This cam makes a doll look to each side, once per turn of its shaft at 1.5 to 3 rpm, clockwise from the front. It sits on a 5.95 mm hub seat and is timed by a 2 mm pin 5.2 mm from the axis, straight to the left of it at 0°, seen from the front. A steel lever, pivoted 26 mm right of the axis and 20 mm above it, rides on the cam with a nose of 2.5 mm radius, centred 18 mm above the axis at zero lift. A push rod stands on the lever 72 mm from its pivot. Rod lift by shaft angle: 0 at 0°, −1.75 mm from 20° to 24°, +3.7 mm from 72° to 78°, +1.45 mm from 106° to 290°, 0 from 330°. Nose load is about 3 N. Annual quantity: 150.

The nose is 26 mm from the pivot and the rod 72 mm, so 5.4 mm of rod travel needs only about 2 mm on the cam. The zero radius is 18 − 2.5 = 15.5 mm, and the edge runs between about 14.9 and 16.8 mm. The longest ramp, from 24° to 72°, meets the nose at no more than about 15°, so the lever is lifted and hardly pushed sideways. Every ramp ends gently, and all but the first start gently too; that one leaves 0° with a slight corner, so the head sets off a little abruptly.

The edge is calculated from the nose's real path round the lever's pivot and drawn in short arcs. It is milled with the 6 mm bore and the pin hole in one set-up, because an error between them would shift the timing.

Brass 2.28 mm thick is wider than needed for 3 N and runs quietly under a greased steel nose. Eight 6 mm holes save mass and leave at least 1.6 mm of rim.

The part in OpenSCAD (millimetres):

```openscad
// Turn cam.

$fn = 96;

LEG_X = 16;
HEAD_TURN = 10;
SHEET = 1.52;
THICK_SHEET = 2.28;

CAM_AT = [30, 48];
LEVER_AT = [56, 68];
CAM_R = 15.5;
NOSE_R = 2.5;
TIMING_PIN = 5.2;
CAM_CROSSING_AT = 10.2;  // lightening holes
CAM_CROSSING_D = 6;
CAM_BORE = 6;
TIMING = [[0, 0], [20, 20 - HEAD_TURN], [24, 20 - HEAD_TURN], [72, -20 - HEAD_TURN], [78, -20 - HEAD_TURN],
          [106, -HEAD_TURN], [290, -HEAD_TURN], [330, 0], [360, 0]];
SPINE_D = 5;
SPINE_AT = [6, 10.5];
CRANK_NOSE = 1.5;
BELL_Z = 322;
BELL_ARM = 10;
BELL_LEAN = 20;
NECK_PIN_Z = 330;
NECK_PIN_D = 2;

BELL_AT = [-SPINE_AT[0], BELL_Z];
BELL_Y = SPINE_AT[1] - SPINE_D / 2 - 0.05;  // the back face of the bell crank
NOSE_AT = [CAM_AT[0] - LEVER_AT[0], CAM_AT[1] + CAM_R + NOSE_R - LEVER_AT[1]];  // from the lever's pivot

eps = 0.1;

function turned(v, angle) = [v[0] * cos(angle) - v[1] * sin(angle), v[0] * sin(angle) + v[1] * cos(angle)];

function rate(rows, i) = (rows[i + 1][1] - rows[i][1]) / (rows[i + 1][0] - rows[i][0]);

function slope(rows, i) =
    let (p = rate(rows, max(i - 1, 0)), q = rate(rows, min(i, len(rows) - 2)))
    p * q > 0 ? 2 * p * q / (p + q) : 0;

// The value of a table at any value of its first column, on curves that never overshoot.
function read(rows, at) =
    let (
        key = min(max(at, rows[0][0]), rows[len(rows) - 1][0]),
        k = max([for (i = [0 : len(rows) - 2]) if (rows[i][0] <= key) i]),
        h = rows[k + 1][0] - rows[k][0],
        t = (key - rows[k][0]) / h
    )
    (1 + 2 * t) * pow(1 - t, 2) * rows[k][1] + t * pow(1 - t, 2) * h * slope(rows, k)
    + t * t * (3 - 2 * t) * rows[k + 1][1] + t * t * (t - 1) * h * slope(rows, k + 1);

// How far the bell crank's edge is past the neck pin; it rises with the angle.
function miss(turn, angle) =
    let (
        pin_x = min(-BELL_Y * tan(turn), -(BELL_Y - SHEET) * tan(turn)),
        reach = NECK_PIN_D / 2 / cos(turn) + CRANK_NOSE,
        pin = turned([pin_x - BELL_AT[0], NECK_PIN_Z - BELL_AT[1]], BELL_LEAN + angle - 90)
    )
    pin[1] + sqrt(max(pow(reach, 2) - pow(max(pin[0] - BELL_ARM, 0), 2), 0));

// How far the bell crank has rocked from level, pin upward, when the head is turned so far from straight ahead.
function bell_angle(turn, low = -25, high = 25, count = 40) =
    let (mid = (low + high) / 2)
    count == 0 ? low
    : miss(turn, mid) < 0 ? bell_angle(turn, mid, high, count - 1)
    : bell_angle(turn, low, mid, count - 1);

function rod_lift(angle) = BELL_ARM * (sin(bell_angle(HEAD_TURN + angle)) - sin(bell_angle(HEAD_TURN)));

function lever_angle(angle) = atan2(rod_lift(angle), LEVER_AT[0] + LEG_X);

function nose(turn) = turned(turned(NOSE_AT, -lever_angle(read(TIMING, turn))) + LEVER_AT - CAM_AT, turn);

function edge(turn) =
    let (along = nose(turn + 0.2) - nose(turn - 0.2))
    nose(turn) + turned(along / norm(along), 90) * NOSE_R;

// Points on the arc from a through m to b, without b itself.
function arc(a, m, b) =
    let (
        u = m - a,
        v = b - a,
        c = a + [v[1] * (u * u) - u[1] * (v * v), u[0] * (v * v) - v[0] * (u * u)] / (2 * cross(u, v)),
        sweep = atan2(cross(a - c, m - c), (a - c) * (m - c)) + atan2(cross(m - c, b - c), (m - c) * (b - c)),
        n = max(4, ceil(abs(sweep) * $fn / 360))
    )
    [for (k = [0 : n - 1]) c + turned(a - c, sweep * k / n)];

// The edge that the lever's nose follows, in arcs; the cam turns clockwise.
module cam_sketch() {
    polygon([
        for (i = [0 : len(TIMING) - 2])
            let (
                start = TIMING[i][0],
                end = TIMING[i + 1][0],
                count = TIMING[i][1] == TIMING[i + 1][1] ? 1 : 6,
                step = (end - start) / count
            )
            for (k = [0 : count - 1])
                let (a = start + k * step, b = start + (k + 1) * step)
                each arc(edge(a), edge((a + b) / 2), edge(b % 360))
    ]);
}

module hole(d) {
    translate([0, 0, -eps])
        cylinder(d = d, h = THICK_SHEET + 2 * eps);
}

difference() {
    linear_extrude(THICK_SHEET)
        cam_sketch();
    hole(CAM_BORE);
    translate([-TIMING_PIN, 0, 0])
        hole(2);
    for (k = [0 : 7])
        rotate(45 * k + 22.5)
            translate([CAM_CROSSING_AT, 0, 0])
                hole(CAM_CROSSING_D);
}
```
